This part hangs a robot's roller deck on its lifting ram, yet lets the deck settle on uneven floor. It slides 17 mm up and down a vertical steel shoulder 8 mm thick and 30 mm long, whose 13 mm head carries it from below. The deck's lug hangs on a flanged bush, 5.4 mm long overall, which seats 13 mm to the right of the shoulder's axis and is held by an M4 x 12 screw; the lug's middle lies 1.7 mm farther out. The deck weighs 66 N, the ram can pull 300 N if something snags, and spray and dirt reach the place. The maker builds 2,000 robots a year, with one in each.

The load hangs 14.7 mm beside the shoulder, so the danger is jamming. The 30 mm shoulder less 17 mm of travel leaves a block 13 mm high. With a plain brass bore it jams if friction exceeds 13/(2 x 14.7) = 0.44. Handbooks put dry brass on steel anywhere from 0.35 to 0.51 at rest, and dirt adds to that, so such a block can jam and keep the deck from settling. The bore is therefore 10 mm, for a pressed-in polymer plain bush, 8 x 10 x 12 mm. That slides dry at about 0.2, against a limit of 12/(2 x 14.7) = 0.41. Brass suits the block itself, as it resists the water and cuts and taps easily.

I saw it from flat bar, 16 x 20 mm in plan, and drill and tap it in a jig. The bore is reamed last, to 10 H7, so that no burr from the thread cuts the plain bush. It leaves at least 2 mm of wall, which covers the screw's head. The plain bush sits 0.5 mm below each face, so the head bears on brass. The M4 thread has 8 mm of brass before it meets the bore. The screw enters 6.6 mm, so its tip stops 1.4 mm short of the plain bush.

The model, in build123d:

```python
"""Lift block. It slides on the shoulder screw in the ram's end, so that the deck lies on the floor by its own weight."""

from build123d import *

LIFT_BLOCK, LIFT_FACE = (16, 20, 13), -13  # the block that slides under the deck's ram, and its face toward the lug


def level(axis, at):
    """The plane square to an axis; sketches on it are in (y, z), (x, z) or (x, y)."""
    return {"x": Plane.YZ.offset(at), "y": Plane.XZ.offset(-at), "z": Plane.XY.offset(at)}[axis]


def holes(points, d, axis="z", start=-900, end=900):
    """Cuts round holes along an axis in the piece that is being built. Threads stand at their major diameter."""
    with BuildSketch(level(axis, start)) as circles:
        with Locations(*points):
            Circle(d / 2)
    extrude(circles.sketch, amount=end - start, dir=[axis == a for a in "xyz"], mode=Mode.SUBTRACT)


width, depth, height = LIFT_BLOCK
with BuildPart() as part:
    with BuildSketch(level("z", -height / 2)):
        with Locations((0, LIFT_FACE + depth / 2)):
            Rectangle(width, depth)
    extrude(amount=height)
    holes([(0, 0)], 10)  # H7, for a pressed-in polymer plain bush 8 x 10 x 12; plain brass could jam on the shoulder
    holes([(0, 0)], 4, "y", LIFT_FACE, 0)

result = part.part
```
